The palm side of a hand clamp's steel handle needs a comfortable cover. Measure forward from the handle's rear face and up or down from its axis.

- The handle's back is straight and half-round, 12.5 mm wide. The rear 35 mm is a full round socket of 12.5 mm; ahead of it the underside drops away at 14 degrees, to 15 mm below the axis.
- A 10 mm screw leaves the rear face. Its head comes within 7 mm of that face.
- A strut 3.5 mm thick swings out of the underside. The centre of its rounded end travels between 37 and 58 mm forward.
- A jaw forging begins 136 mm forward.
- The cover goes on from the rear after assembly, but before the screw with its 18 mm head, and must not twist or slip under a 300 N squeeze.
- At most 25 mm wide; gloves, oil and dust.
- Quantity: 20,000 a year.

A soft sleeve that stretches over the steel needs no fastener, so I mould it in TPE. The bore is 0.3 mm tight a side on the handle's walls and round the socket. The handle's deep front part keeps it from twisting.

Everything inside opens toward the front, so one long core can be drawn out that way while two mould halves form the outside. The core also makes the slot for the strut, 8.5 mm wide and reaching to 27 mm from the rear face, and an 11 mm hole for the screw.

The sleeve is about 123 mm long and ends 1.5 mm behind the handle, clear of the screw's head. It is about 18 mm wide in its front half and swells to about 22 mm near the rear, which keeps the hand from sliding off. Twenty-four ribs across the back, 0.9 mm high at 3.9 mm pitch, give hold in oily gloves. A shallow oval panel is sunk in each side.

The part in FreeCAD (millimetres):

```python
"""Fixed grip. x runs toward the rear: the handle's rear face is at x = 147, its axis at y = 15.5, z = 0."""

import FreeCAD as App
import Part
from FreeCAD import Vector
from math import radians, sin, tan

SCREW_Y = 15.5  # height of the screw's axis, which is the handle's
SHEET = 2
CHANNEL = 8.5
WIDTH = CHANNEL + 2 * SHEET
SOCKET_X = 112
HANDLE_END = 147
BELLY_ANGLE = 14
EDGE_Y = 0.5
LIP_L = (SCREW_Y - EDGE_Y) / sin(radians(BELLY_ANGLE))
THREAD_D = 10
GRIP_FIT = 0.3  # this tight a side
GRIP_W = 18
GRIP_ROWS = [(24, 28.2, -4, 17.5, 7, 3), (43, 23.8, -3, GRIP_W, 7.5, 3), (62, 23, -2, GRIP_W, 7.5, 3), (81, 23, -2, GRIP_W, 7.5, 3), (87, 23, -1, 19.5, 8.5, 5),
             (126, 24.5, 1, 20, 9, 5), (131, 26.5, 1.2, 21.6, 10, 6), (136, 26.4, 2, 21.6, 10, 7), (141, 24.8, 6, 19, 9, 9)]
GRIP_CREASES = (0, 3, 4, 5, 8)  # the rows between which it is smooth
GRIP_SIDE = [(24.5, 35, 0), (29, 10, 40), (46, -3.6, 3), (57, -0.8, 12), (66, -3, 8), (80, -3, 0), (80, -10, 0), (160, -10, 0), (160, 35, 0)]
COLLAR_D, COLLAR_L, GRIP_END, SLOT_W, SLOT_END = 20, 10, 148.5, 8.5, 120
BELLY_X, HOLLOW_END, HOLLOW_Y = 81, 134, 4.5  # the belly is cored out; behind that, the sleeve grips the socket all round
RIBS, RIB_X, RIB_PITCH, RIB_W, RIB_H = 24, 35.5, 3.9, 2.2, 0.9  # the ribbed back is of one moulding with the sleeve
PANEL_AT, PANEL_ANGLE, PANEL_L, PANEL_W, PANEL_R, PANEL_DEPTH = (64, 8.5), 4, 29, 9, 4.2, 0.6
BEVEL_H, BEVEL_ANGLE = 1.5, 72  # round the front edge

ACROSS = App.Rotation(Vector(0, 1, 0), Vector(0, 0, 1), Vector(1, 0, 0))  # turns x, y, z to y, z, x


def profile(corners, placement=App.Placement()):
    """A face from corners (x, y, radius)."""
    points = [placement.multVec(Vector(x, y, 0)) for x, y, r in corners]
    rounds = []  # the start, middle and end of each corner's arc
    for k, (x, y, r) in enumerate(corners):
        corner = points[k]
        to_last = (points[k - 1] - corner).normalize()
        to_next = (points[(k + 1) % len(points)] - corner).normalize()
        half = to_last.getAngle(to_next) / 2
        inward = (to_last + to_next).normalize()
        reach = r / tan(half)
        rounds.append((corner + to_last * reach, corner + inward * (r / sin(half) - r), corner + to_next * reach, r))

    edges = []
    for before, (start, middle, end, r) in zip(rounds, [*rounds[1:], rounds[0]]):
        edges.append(Part.makeLine(before[2], start))
        if r:
            edges.append(Part.Arc(start, middle, end).toShape())
    return Part.Face(Part.Wire(edges))


def section(x, back, belly, width, back_r, belly_r=0):
    """A rounded section across x."""
    return profile([(back, -width / 2, back_r), (back, width / 2, back_r), (belly, width / 2, belly_r), (belly, -width / 2, belly_r)],
                   App.Placement(Vector(x, 0, 0), ACROSS))


def rod(x, radius, length):
    """A cylinder toward the rear from x, on the screw's axis."""
    cylinder = Part.makeCylinder(radius, length)
    cylinder.Placement = App.Placement(Vector(x, SCREW_Y, 0), ACROSS)
    return cylinder


def fixed_grip_outside():
    rib = section(-RIB_W / 2, RIB_H, -14, GRIP_W - 1, 7, 3).extrude(Vector(RIB_W, 0, 0))
    rib = rib.makeFillet(RIB_H, [e for e in rib.Edges if e.BoundBox.XLength < RIB_W / 2])

    lofts = []
    for first, last in zip(GRIP_CREASES, GRIP_CREASES[1:]):
        wires = [section(*row).OuterWire for row in GRIP_ROWS[first:last + 1]]
        lofts.append(Part.makeLoft(wires, True, False, False, 8))
    grip = lofts[0].multiFuse(lofts[1:])

    ribs = []
    for k in range(RIBS):
        x = RIB_X + k * RIB_PITCH
        inside = Part.makeLine(Vector(x, 40, 0), Vector(x, 10, 0)).common(grip)
        ribs.append(rib.translated(Vector(x, max(v.Y for v in inside.Vertexes), 0)))

    collar = rod(GRIP_END - COLLAR_L, COLLAR_D / 2, COLLAR_L)
    collar = collar.makeFillet(1, [e for e in collar.Edges if e.BoundBox.XMin > GRIP_END - 1])
    side = profile(GRIP_SIDE, App.Placement(Vector(0, 0, -GRIP_W), App.Rotation())).extrude(Vector(0, 0, 2 * GRIP_W))
    grip = grip.fuse(collar).multiFuse(ribs).common(side)

    ahead = profile([(0, 35, 0), (0, -20, 0), (*GRIP_SIDE[2][:2], 0), GRIP_SIDE[1], GRIP_SIDE[0]],
                    App.Placement(Vector(0, 0, GRIP_W / 2 - BEVEL_H), App.Rotation())).OuterWire
    flared = ahead.makeOffset2D(2 * tan(radians(BEVEL_ANGLE)), 2).Wires[0].translated(Vector(0, 0, 2))
    bevel = Part.makeLoft([ahead, flared], True, True)
    grip = grip.cut(bevel).cut(bevel.mirror(Vector(0, 0, 0), Vector(0, 0, 1)))

    outlines = []
    for height in (0, 2):
        flare = height * tan(radians(20))
        x, y, r = PANEL_L / 2 + flare, PANEL_W / 2 + flare, PANEL_R + flare
        placement = App.Placement(Vector(*PANEL_AT, GRIP_W / 2 - PANEL_DEPTH + height), App.Rotation(Vector(0, 0, 1), PANEL_ANGLE))
        outlines.append(profile([(-x, -y, r), (x, -y, r), (x, y, r), (-x, y, r)], placement).OuterWire)
    panel = Part.makeLoft(outlines, True, True)
    return grip.cut(panel).cut(panel.mirror(Vector(0, 0, 0), Vector(0, 0, 1)))


def fixed_grip_core():
    """The room for the handle, the strut's slot and the screw's hole. Its tapered belly leads the handle in."""
    r, below = WIDTH / 2 - GRIP_FIT, -8
    socket = rod(0, r, HANDLE_END)
    screw = rod(0, THREAD_D / 2 + 0.5, HANDLE_END + COLLAR_L)
    # round the handle's curled-in lower edges, about an axis that runs into the socket's
    lips = rod(SOCKET_X - LIP_L, r, LIP_L).rotated(Vector(SOCKET_X, SCREW_Y, 0), Vector(0, 0, 1), BELLY_ANGLE)
    belly_y = SCREW_Y - (SOCKET_X - BELLY_X) * tan(radians(BELLY_ANGLE))
    corners = [(0, SCREW_Y), (0, below), (BELLY_X, below), (BELLY_X, belly_y), (SOCKET_X, SCREW_Y), (0, SCREW_Y)]
    belly = Part.Face(Part.makePolygon([Vector(x, y, -r) for x, y in corners])).extrude(Vector(0, 0, 2 * r))
    slot = section(0, SCREW_Y, below, SLOT_W, 0).extrude(Vector(SLOT_END, 0, 0))
    hollow = section(0, SCREW_Y, HOLLOW_Y, 2 * r, 0, 3).extrude(Vector(HOLLOW_END, 0, 0))
    return socket.fuse(screw).fuse(lips).fuse(belly).fuse(slot).fuse(hollow)


result = fixed_grip_outside().cut(fixed_grip_core()).removeSplitter()
Part.show(result)
```
